Structural core of a powered prosthetic hand; 120 a year. Datum: wrist face centre, X to fingers, Y to thumb, Z to back.

- **Finger drives**, 12.6 mm wide. Knuckle X, Y / seat Z / fan: 99, 24.5 / −6.6 / 2.5°; 99, 3.5 / −6.6 / −0.2°; 94.5, −15.5 / −8.1 / −5.5°; 89, −32.5 / −11.1 / −9.7°. Keel 6 × 17 × 1.3, centred 21 behind the knuckle; M3 screw 17 behind. Each must come out forwards.
- **Wrist:** four M3, 30 mm circle, first at −25°; 22 mm pilot bore.
- **Thumb axle:** along X at Y 6, Z −15.5; 5 mm bushes at X 0–5.8 and 49–52; 70° swing, stopped here.
- **On that axle:** swing wheel 13.8 mm across, X 9.5–13.5; 10 mm clutch, X 5.8–14; 1 mm seal, X 14.1–15.1; carrier's head from X 15.3, 8 mm wide, reaching 6.5 from the axis and swinging from 35° to 105° from Y toward the palm.
- **Swing sensor:** 4 × 3.2 × 1.5, let into the worm block's underside at X 5.3–9.3, Y 13.4–16.6, Z −13.1 to −11.6.
- **Worm:** along Y at X 11.5, Z −6; bushes 9 mm (Y −11) and 5 mm (Y 14.5–17, behind an 8 mm flange); M2.5 lock screw for the first, from below at Y −8. Motor nose M6 × 0.5 at Z 6.
- **Board, M2:** (47, 13), (72, 13.6), (57, −3.8), (45.5, −18).
- **Cover screws, M2:** (81, 13.8), (81, −5.2), (53, −19), (20, 25).
- **Load:** 120 N at X 120.

Bearings, gears and four drives must keep their places under 14 N·m at the wrist, so everything sits on one piece milled from 7075 and anodised. At 120 a year a casting tool wouldn't pay, and the bores would need machining anyway.

The body is a 3 mm plate with its seats stepped to follow the knuckles' heights. A 2 mm rib runs from the worm block toward the front and stiffens it. The wrist flange is 5.2 mm thick, which gives the M3 screws their thread.

The keel slots are open in front, so a drive slides out without disturbing its neighbours. The worm's two seats are bored through one solid block in line, and the swing motor's threaded ear grows from the same block, which fixes the gears' centre distance. Two posts below the block stop the thumb's swing.

The pockets' inside corners have a radius of 1.7 mm for the cutter. Two windows in the plate save weight, and one also passes the thumb's lead.

The model, in build123d:

```python
"""Chassis."""

import math
from functools import cache
from build123d import *

MIDDLE_POSE = 40
SWING_LIMITS = (35, 105)
PLAY = 0.04
END_PLAY = 0.1
GAP = 0.4
CORNER, WIDE_CORNER = 1.7, 2.1  # inside corners of milled pieces
THRUST_BEARING = (4, 9, 4)  # F4-9M: bore, outside, height
PIVOT_BUSH = (5, 3)
BUSH_EDGE = 0.15
FINGERS = {
    "index": ((99, 24.5, 7), 2.5, 43),
    "middle": ((99, 3.5, 7), -0.2, 46),
    "ring": ((94.5, -15.5, 5.5), -5.5, 43),
    "little": ((89, -32.5, 2.5), -9.7, 33),
}
COUPLER_LENGTH = {43: 44, 46: 46.9, 33: 34.3}
CRANK, BASE_PIN, END_PIN = (7, -35), (5.5, 54), (4.9, -45)  # radius and angle with the finger open
LINK_LENGTH = 15
MOTOR_D = 10
NOSE_THREAD = 6
NOSE_LENGTH = 3
NOSE_PILOT = (6.5, 0.8)
SEAT_MOUTH, RETAINER_LENGTH, LOCK_GROOVE, LOCK_SCREW = 0.5, 5.4, (8, 3, 2.5), (2.5, 3)  # groove: diameter, middle, width
COLLAR_WIDTH = 1
THRUST_START = RETAINER_LENGTH + END_PLAY + COLLAR_WIDTH
SCREW_D = 4
NUT_D = 6.6
NUT_WIDTH = 5.8
TRUNNION = 3.5
TRUNNION_SPAN = 11.2
SCREW_DROP, MOTOR_FACE = -6.5, -34
HOUSING_BASE = -13.6
HOUSING_WIDTH = 12.6
KEEL_CENTRE, KEEL_LENGTH, KEEL_WIDTH, KEEL_HEIGHT, FIXING = -21, 17, 6, 1.3, -17
WORM_MODULE = 0.6
WORM_PITCH_D = 6.4
WORM_CENTRE = 17
WORM_HEEL = 24
WORM_BORE = 8.2
HEEL_BUSH, HEEL_FLANGE = 4, (8, 1.5)  # length; flange: diameter and thickness
WHEEL_TEETH = 21
WORM_OFFSET = (WORM_PITCH_D + WORM_MODULE * WHEEL_TEETH) / 2
SPUR_MODULE = 0.4
PINION_TEETH = 18
GEAR_TEETH = 42
SWING_X, SWING_Y, SWING_Z = 11.5, 6, -15.5  # centre of the swing wheel
NECK_SEAL = 1
SENSOR = (4, 3.2, 1.5)
CARRIER_WIDTH = 8
CARRIER_END = 49
STOP_ARM = 6.2
STOP_POST = (2.6, 6)
WHEEL_POCKET = 7.3
WHEEL_ROOF = 1.3
WORM_WALL = 6.2
PLATFORM_BORE = 22
BOLT_CIRCLE = 30
BOLT_START = -25
PLATE, PLATE_FRONT, FLANGE, BOLT_BOSS, RIB = 3, -10, 5.2, 3.2, 2
LITTLE_LEDGE, INDEX_LEDGE, PLATE_STEP = (-4.6, 9), 5.5, -1.5  # edges of the plate under the outer fingers, and the y of the step in its underside
BOLT_THREADS = [FLANGE, *[FLANGE + 1.1] * 3]  # the first is blind
PLATE_TOP = FINGERS["index"][0][2] + HOUSING_BASE
POST_D = 4
POST_TOP = 2.5
AXLE_POST = 3.6
BOARD_POSTS = [(47, 13), (72, 13.6), (57, -3.8), (45.5, -18)]
SHELL_POSTS = [(81, 13.8), (81, -5.2), (53, -19), (20, 25)]
PLATE_WINDOWS = [(28.5, -3, 17, 7), (42, 21.6, 30, 7)]


def polar(radius, angle, centre=(0, 0)):
    return centre[0] + radius * math.cos(math.radians(angle)), centre[1] + radius * math.sin(math.radians(angle))


def heading(a, b):
    return math.degrees(math.atan2(b[1] - a[1], b[0] - a[0]))


def belt(*pulleys):
    """The face inside a belt laid anticlockwise round circles (x, y, r); a negative r is a hollow, 0 a sharp corner."""
    runs = []
    for a, b in zip(pulleys, pulleys[1:] + pulleys[:1]):
        normal = heading(a, b) - math.degrees(math.acos((a[2] - b[2]) / math.dist(a[:2], b[:2])))
        runs.append((polar(a[2], normal, a), polar(b[2], normal, b)))
    edges = []
    for (start, end), (following, _) in zip(runs, runs[1:] + runs[:1]):
        edges.append(Edge.make_line(start, end))
        if math.dist(end, following) > 1e-6:
            edges.append(Edge.make_tangent_arc(end, Vector(end) - Vector(start), following))
    return Face(Wire(edges))


def contour(*corners):
    """The face inside corners (x, y) or (x, y, fillet radius), listed anticlockwise."""
    pulleys = []
    for before, corner, after in zip(corners[-1:] + corners[:-1], corners, corners[1:] + corners[:1]):
        turn = (heading(corner, after) - heading(before, corner) + 180) % 360 - 180
        r = math.copysign(corner[2], turn) if len(corner) > 2 else 0
        pulleys.append((*polar(r / math.cos(math.radians(turn / 2)), heading(before, corner) + 90 + turn / 2, corner), r))
    return belt(*pulleys)


def block(x, y, z):
    return Solid.make_box(x[1] - x[0], y[1] - y[0], z[1] - z[0], Plane((x[0], y[0], z[0])))


def rod(d, start, end):
    along = Vector(end) - Vector(start)
    return Solid.make_cylinder(d / 2, along.length, Plane(start, z_dir=along))


def turned(*profile):
    """A body of revolution about Z from its outline (diameter, z)."""
    with BuildPart() as body:
        with BuildSketch(Plane.XZ):
            Polygon(*[(d / 2, z) for d, z in profile], align=None)
        revolve(axis=Axis.Z)
    return body.part


ALONG_X = Rot(0, 90, 0)
ALONG_Y = Rot(-90, 0, 0)
FINGER_DRIVE = Pos(MOTOR_FACE, 0, SCREW_DROP) * ALONG_X
WORM_Z = SWING_Z + WORM_OFFSET
SWING_DRIVE = Pos(SWING_X, SWING_Y - WORM_CENTRE, WORM_Z) * ALONG_Y * Rot(0, 0, 90)
GEAR_FACE = SWING_Y - WORM_CENTRE + SEAT_MOUTH
SWING_MOTOR_Z = WORM_Z + SPUR_MODULE * (PINION_TEETH + GEAR_TEETH) / 2
SWING_MOTOR_AT = Pos(SWING_X, GEAR_FACE + NOSE_LENGTH, SWING_MOTOR_Z) * Rot(90, 0, 0) * Rot(0, 0, 200)
WRIST_BOLTS = [polar(BOLT_CIRCLE / 2, BOLT_START + 90 * k) for k in range(4)]
FRONT_BUSH_X = CARRIER_END + END_PLAY
BLOCK_FRONT, BLOCK_SIDE, BLOCK_FLOOR = SWING_X + WORM_WALL, SWING_Y - WORM_CENTRE + WORM_HEEL + HEEL_BUSH, WORM_Z + HOUSING_BASE - SCREW_DROP
STOP_REAR = BLOCK_FRONT - STOP_POST[0]
SENSOR_AT = Pos(FLANGE + END_PLAY + SENSOR[0] / 2, BLOCK_SIDE - GAP, BLOCK_FLOOR + SENSOR[2] / 2)


def nut_place(bend):
    """Where the nut stands along its screw at a knuckle angle."""
    x, z = polar(CRANK[0], CRANK[1] - bend)
    return x - math.sqrt(LINK_LENGTH ** 2 - (z - SCREW_DROP) ** 2)


class Finger:
    """The places of one finger's links: a slider-crank at the knuckle and a crossed four-bar to the end segment."""

    def __init__(self, number, name):
        centre, fan, self.length = FINGERS[name]
        self.number, self.name = number, name
        end_pin = polar(END_PIN[0], END_PIN[1] - MIDDLE_POSE, (self.length, 0))
        reach = math.hypot(*end_pin)
        spread = math.acos((BASE_PIN[0] ** 2 + reach ** 2 - COUPLER_LENGTH[self.length] ** 2) / (2 * BASE_PIN[0] * reach))
        self.bend = heading((0, 0), end_pin) + math.degrees(spread) - BASE_PIN[1]
        base_pin, nut = polar(BASE_PIN[0], BASE_PIN[1] + self.bend), (nut_place(self.bend), SCREW_DROP)
        side = lambda point: Pos(point[0], 0, point[1])
        self.base = Pos(*centre) * Rot(0, 0, fan)
        self.drive = self.base * FINGER_DRIVE
        self.first = self.base * Rot(0, self.bend, 0)
        self.middle = self.first * Pos(self.length, 0, 0)
        self.end = self.middle * Rot(0, MIDDLE_POSE, 0)
        self.nut = self.base * side(nut)
        self.link = self.nut * Rot(0, -heading(nut, polar(CRANK[0], CRANK[1] - self.bend)), 0)
        self.coupler = self.first * side(base_pin) * Rot(0, -heading(base_pin, end_pin), 0)
        self.crank_pin, self.end_pin = self.first * side(polar(*CRANK)), self.first * side(end_pin)


fingers = index, middle, ring, little = [Finger(k + 1, name) for k, name in enumerate(FINGERS)]


def worm_seat():
    """The H7 seat of the worm's bush with the hole for its lock screw, the worm's bore, and the seat of the flanged bush at its heel."""
    seat, lock, heel = THRUST_BEARING[1], LOCK_GROOVE[1], WORM_HEEL + HEEL_FLANGE[1]
    return [turned((0, 0), (seat, 0), (seat, THRUST_START), (WORM_BORE, THRUST_START), (WORM_BORE, heel), (0, heel)), rod(LOCK_SCREW[0], (0, 0, lock), (seat, 0, lock)),
            rod(PIVOT_BUSH[0], (0, 0, 0), (0, 0, WORM_HEEL + HEEL_BUSH))]


def make_drive_nut():
    with BuildPart() as nut:
        Cylinder((TRUNNION - PLAY) / 2, TRUNNION_SPAN)
        chamfer(nut.edges().filter_by(GeomType.CIRCLE), BUSH_EDGE)
        Cylinder(NUT_D / 2, NUT_WIDTH)
        Cylinder(SCREW_D / 2, 2 * NUT_D, rotation=(0, 90, 0), mode=Mode.SUBTRACT)
    return nut.part


def nose_socket(length):
    """A gearhead's thread, and the bore that centres its pilot."""
    pilot, depth = NOSE_PILOT[0], NOSE_PILOT[1] + END_PLAY
    return [(NOSE_THREAD, length), (NOSE_THREAD, depth), (pilot, depth), (pilot, 0)]


def on_plate(finger, x, y):
    return tuple(round(v, 2) for v in (finger.base * Pos(x, y, 0)).position)[:2]


def worm_block():
    return block((FLANGE, BLOCK_FRONT), (GEAR_FACE, BLOCK_SIDE), (BLOCK_FLOOR, WORM_Z + WORM_WALL))


def swing_stops():
    """Where the sides of the carrier's head meet the chassis at the ends of the swing: y and z."""
    places = [Pos(0, SWING_Y, SWING_Z) * Rot(-90 - limit, 0, 0) * Pos(0, side * CARRIER_WIDTH / 2, STOP_ARM) for limit, side in zip(SWING_LIMITS, (-1, 1))]
    return [(round(place.position.Y, 2), round(place.position.Z, 2)) for place in places]


@cache
def make_chassis():
    underside, half, rear = PLATE_TOP - PLATE, HOUSING_WIDTH / 2 + 0.2, MOTOR_FACE + 1
    ring_seat, little_seat = (finger.base.position.Z + HOUSING_BASE for finger in (ring, little))
    front = [on_plate(little, PLATE_FRONT, LITTLE_LEDGE[0]) + (2,), on_plate(little, PLATE_FRONT, 8) + (WIDE_CORNER,), on_plate(ring, PLATE_FRONT - 1, -4) + (2,),
             on_plate(middle, PLATE_FRONT, -4) + (2,), on_plate(index, PLATE_FRONT, INDEX_LEDGE) + (2,)]
    plan = contour((FLANGE, GEAR_FACE), (24, GEAR_FACE, 6), (42, -19.6, 4), on_plate(little, rear, 5) + (WIDE_CORNER,), on_plate(little, rear, LITTLE_LEDGE[0]) + (2,), *front,
                   (BLOCK_FRONT, 27.4, 2.3), (BLOCK_FRONT, BLOCK_SIDE, WIDE_CORNER), (FLANGE, BLOCK_SIDE))
    with BuildPart() as chassis:
        extrude(Pos(0, 0, PLATE_TOP) * plan, amount=little_seat - PLATE - PLATE_TOP)
        # The seats step down with the arch of the hand, and the underside follows them
        with BuildSketch(Plane.XY.offset(underside)):
            Rectangle(220, 120)
            add(contour((42, -50), (100, -50), (100, PLATE_STEP), (66, PLATE_STEP, 4), (62, -12, 4), (42, -12, 4)), mode=Mode.SUBTRACT)
        extrude(amount=-10, mode=Mode.SUBTRACT)
        with BuildSketch(Plane.XY.offset(ring_seat - PLATE)):
            Rectangle(220, 120)
            add(contour(on_plate(little, rear + 1, -10), on_plate(little, 0, -10), on_plate(little, 0, LITTLE_LEDGE[1]),
                        on_plate(little, rear + 1, LITTLE_LEDGE[1]) + (2,)), mode=Mode.SUBTRACT)
        extrude(amount=-10, mode=Mode.SUBTRACT)
        for finger in (ring, little):
            lane = contour((rear - 2.4, -14), (0, -14), (0, half), (rear - 2.4, half, WIDE_CORNER))
            extrude(finger.base * Pos(0, 0, HOUSING_BASE) * lane, amount=10, mode=Mode.SUBTRACT)
        with BuildSketch(Plane.XY.offset(PLATE_TOP)) as spine:  # rib from the worm block to the knuckles, and the posts
            add(belt((BLOCK_FRONT - 2, BOARD_POSTS[0][1] - 0.5, RIB / 2), (*SHELL_POSTS[0], RIB / 2)))
            with Locations(BOARD_POSTS[0], BOARD_POSTS[1], SHELL_POSTS[0]):
                Circle(POST_D / 2)
            add(contour((FLANGE, 0), (BLOCK_FRONT, 0), (BLOCK_FRONT, BLOCK_SIDE), (FLANGE, BLOCK_SIDE)))
            fillet([v for v in spine.vertices() if BLOCK_FRONT - 1 < v.X < SHELL_POSTS[0][0] and 10 < v.Y < BLOCK_SIDE - 1], WIDE_CORNER)
        extrude(amount=WORM_Z + WORM_WALL - PLATE_TOP)
        with BuildSketch(Plane.XY.offset(PLATE_TOP)):
            add(belt((*BOARD_POSTS[3], POST_D / 2), (*SHELL_POSTS[2], POST_D / 2)))
            with Locations(*BOARD_POSTS[:3], *SHELL_POSTS[:2], SHELL_POSTS[3]):
                Circle(POST_D / 2)
        extrude(amount=POST_TOP - PLATE_TOP)
        add(worm_block())
        with BuildSketch(Plane.YZ):  # wrist flange with a notch for the supply leads
            radial, upper, ulnar, lower = WRIST_BOLTS
            add(contour((GEAR_FACE, lower[1] - BOLT_BOSS, 3), (0, lower[1] - BOLT_BOSS, WIDE_CORNER), (SWING_Y - 3, SWING_Z - 4, 2), (SWING_Y + 4, SWING_Z - 4, 3),
                        (BLOCK_SIDE, BLOCK_FLOOR), (BLOCK_SIDE, WORM_Z + WORM_WALL), (upper[0] + BOLT_BOSS, 8, 4), (upper[0] + BOLT_BOSS, upper[1] + BOLT_BOSS, 3),
                        (upper[0] - BOLT_BOSS, upper[1] + BOLT_BOSS, 3), (upper[0] - BOLT_BOSS, WORM_Z + WORM_WALL, WIDE_CORNER),
                        (GEAR_FACE + NOSE_LENGTH, WORM_Z + WORM_WALL), (GEAR_FACE + NOSE_LENGTH, SWING_MOTOR_Z + MOTOR_D / 2),
                        (ulnar[0] - BOLT_BOSS, SWING_MOTOR_Z + MOTOR_D / 2, 3), (ulnar[0] - BOLT_BOSS, ulnar[1] - BOLT_BOSS, 3),
                        (GEAR_FACE, ulnar[1] - BOLT_BOSS - 1, WIDE_CORNER)))  # this lobe stays clear of the swing gear's teeth
        extrude(amount=FLANGE)
        extrude(chassis.faces().sort_by(Axis.X)[0] & Plane.YZ * Face(Wire.make_circle((PLATFORM_BORE - 2 * PLAY) / 2)), amount=1.2, dir=(-1, 0, 0))  # pilot
        add(block((FLANGE, SWING_X + MOTOR_D / 2), (GEAR_FACE, GEAR_FACE + NOSE_LENGTH), (WORM_Z, SWING_MOTOR_Z + MOTOR_D / 2)))  # ear for the swing motor
        add(block((FRONT_BUSH_X + 0.2, FRONT_BUSH_X + PIVOT_BUSH[1]), (SWING_Y - AXLE_POST, SWING_Y + AXLE_POST), (SWING_Z - AXLE_POST, underside)))
        (out_y, out_z), (in_y, in_z) = swing_stops()
        near, seal = SWING_Y - WHEEL_POCKET, STOP_REAR - NECK_SEAL
        add([block((STOP_REAR, BLOCK_FRONT), (out_y, BLOCK_SIDE), (out_z, WORM_Z)), block((STOP_REAR, BLOCK_FRONT), (in_y - STOP_POST[1], in_y), (in_z, WORM_Z))])
        with BuildSketch(Plane.XY.offset(underside)):  # room for the clutch, the neck seal and the carrier's head
            add(contour((FLANGE, near, CORNER), (STOP_REAR, near, CORNER), (STOP_REAR, in_y), (BLOCK_FRONT, in_y), (BLOCK_FRONT, out_y), (FLANGE, out_y, CORNER)))
        extrude(amount=-12, mode=Mode.SUBTRACT)
        with BuildSketch(Plane.XY.offset(underside + WHEEL_ROOF)):  # deeper for the swing wheel
            add(contour(*[(x, y, CORNER) for x, y in ((FLANGE, near), (seal, near), (seal, out_y), (FLANGE, out_y))]))
        extrude(amount=-WHEEL_ROOF, mode=Mode.SUBTRACT)
        with Locations(SENSOR_AT):  # seat of the swing sensor
            Box(SENSOR[0] + 2 * END_PLAY, 4 * SENSOR[1], SENSOR[2], mode=Mode.SUBTRACT)
        with BuildSketch(Plane.XY.offset(PLATE_TOP)):  # window for the thumb's lead, and lightening
            for x, y, length, width in PLATE_WINDOWS:
                with Locations((x, y)):
                    RectangleRounded(length, width, 3.3)
        extrude(amount=-PLATE, mode=Mode.SUBTRACT)
        for finger in fingers:  # the slots are open in front: a finger module slides in under the board
            with BuildSketch(Plane(finger.base * Pos(KEEL_CENTRE + KEEL_WIDTH, 0, HOUSING_BASE))):
                SlotOverall(KEEL_LENGTH + 2 * KEEL_WIDTH, KEEL_WIDTH)
            extrude(amount=-KEEL_HEIGHT - 0.1, mode=Mode.SUBTRACT)
            add(finger.base * rod(3.4, (FIXING, 0, -30), (FIXING, 0, 0)), mode=Mode.SUBTRACT)
        add([SWING_DRIVE * cut for cut in worm_seat()], mode=Mode.SUBTRACT)
        add(SWING_MOTOR_AT * turned((0, NOSE_LENGTH), *nose_socket(NOSE_LENGTH), (0, 0)), mode=Mode.SUBTRACT)
        add(rod(PIVOT_BUSH[0], (0, SWING_Y, SWING_Z), (60, SWING_Y, SWING_Z)), mode=Mode.SUBTRACT)
        for (y, z), depth in zip(WRIST_BOLTS, BOLT_THREADS):
            add([rod(3, (0, y, z), (depth, y, z)), rod(2.5, (0, y, z), (depth + 0.8, y, z))], mode=Mode.SUBTRACT)
        add([rod(2, (x, y, POST_TOP), (x, y, POST_TOP - 4.4)) for x, y in BOARD_POSTS], mode=Mode.SUBTRACT)
        add([rod(1.6, (x, y, POST_TOP), (x, y, POST_TOP - 5.6)) for x, y in BOARD_POSTS], mode=Mode.SUBTRACT)
        add([rod(2.3, (x, y, POST_TOP), (x, y, -20)) for x, y in SHELL_POSTS], mode=Mode.SUBTRACT)
    return chassis.part


nut = make_drive_nut()

result = make_chassis()
```
